A vacuum glove box has an antechamber with two round doors. Each is pressed onto its O-ring by a hand-turned screw held in a crossbar. Design the screw. Heights are measured along its axis from the shut door's outer face.

- Door end: a 2 mm bronze washer lies on the door. The bronze retainer round it has a 20.3 mm pocket up to 6.3 mm, then a 14.3 mm bore up to 9 mm. The screw turns in it and also pulls the door back.
- Crossbar: 14.5 mm hole from 19 mm up; bronze nut, M14 x 2, from 37 to 55 mm.
- Hub: lower face at 61.7 mm, blind bore 11 mm wide and 12.5 deep, 4 mm cross pin 6 mm above that face.
- Retainer, nut and hub go on from the hub's end.
- Travel: 6 mm back, 0.3 mm further in.
- Thrust: 5.4 kN, of which 3.6 is vacuum and 1.8 comes from tightening with 5 N m.
- Wiped with water and 70% ethanol.
- 400 a year.

The screw must push with 5.4 kN, pull the door back, and let everything slide on from one end. So only the door end is wider than the thread: a head 20 mm across and 4 thick, turned in one piece with the shank. It leaves 0.3 mm of end play in the retainer.

I turn it from 304, which needs no paint where it is wiped, and passivate it. Against the bronze nut it will not gall as it would against stainless.

The M14 x 2 core is about 11.5 mm, so thrust gives 5400 / 104 = 52 MPa, well under the proof stress of about 210. The thread is 36 mm long: 18 for the nut and 6.3 for travel, with some over at both ends. Below it the shank stays plain, so no thread runs in the retainer's bore.

The hub's seat is 10.97 mm across and 11 long. It ends 1.5 mm short of the hub's blind bore, so the hub can reach the shoulder. A 4 mm cross hole takes the pin.

The part in build123d (millimetres):

```python
"""Door screw. Z = 0 is the head's end, which lies on the washer, 2 above the shut door's outer face.
HUB_Z and TIP_Z count from the flange that the door shuts on, 10.3 below the door's outer face."""

from build123d import *

ON_BASE = (Align.CENTER, Align.CENTER, Align.MIN)
DOOR_T = 10
DOOR_GAP = 0.3
SCREW_D = 14
TIP_D = 20
TIP_T = 4
SEAT_D = 11
SEAT_L = 11
THRUST_T = 2
HUB_Z = 72
HUB_PIN = 4
PIN_Z = 6
SEAT_FIT = SEAT_D - 0.03
TIP_Z = DOOR_GAP + DOOR_T + THRUST_T
SCREW_L = HUB_Z - TIP_Z


def stack(steps, z=0):
    """Adds round steps (diameter, length), one on the other."""
    for d, length in steps:
        with Locations((0, 0, z)):
            Cylinder(d / 2, length, align=ON_BASE)
        z += length


def rim(part, z, d):
    """The round edge of that diameter at that height."""
    return [e for e in part.edges().filter_by(GeomType.CIRCLE) if abs(e.arc_center.Z - z) < 1e-4 and abs(2 * e.radius - d) < 1e-4]


with BuildPart() as screw:
    stack([(TIP_D, TIP_T), (SCREW_D, SCREW_L - TIP_T), (SEAT_FIT, SEAT_L)])
    chamfer(rim(screw, SCREW_L, SCREW_D), 1)
    chamfer(rim(screw, SCREW_L + SEAT_L, SEAT_FIT), 0.5)
    with Locations(Pos(0, 0, SCREW_L + PIN_Z) * Rot(0, 0, 45) * Rot(0, 90, 0)):
        Cylinder(HUB_PIN / 2, SEAT_D, mode=Mode.SUBTRACT)

result = screw.part
```
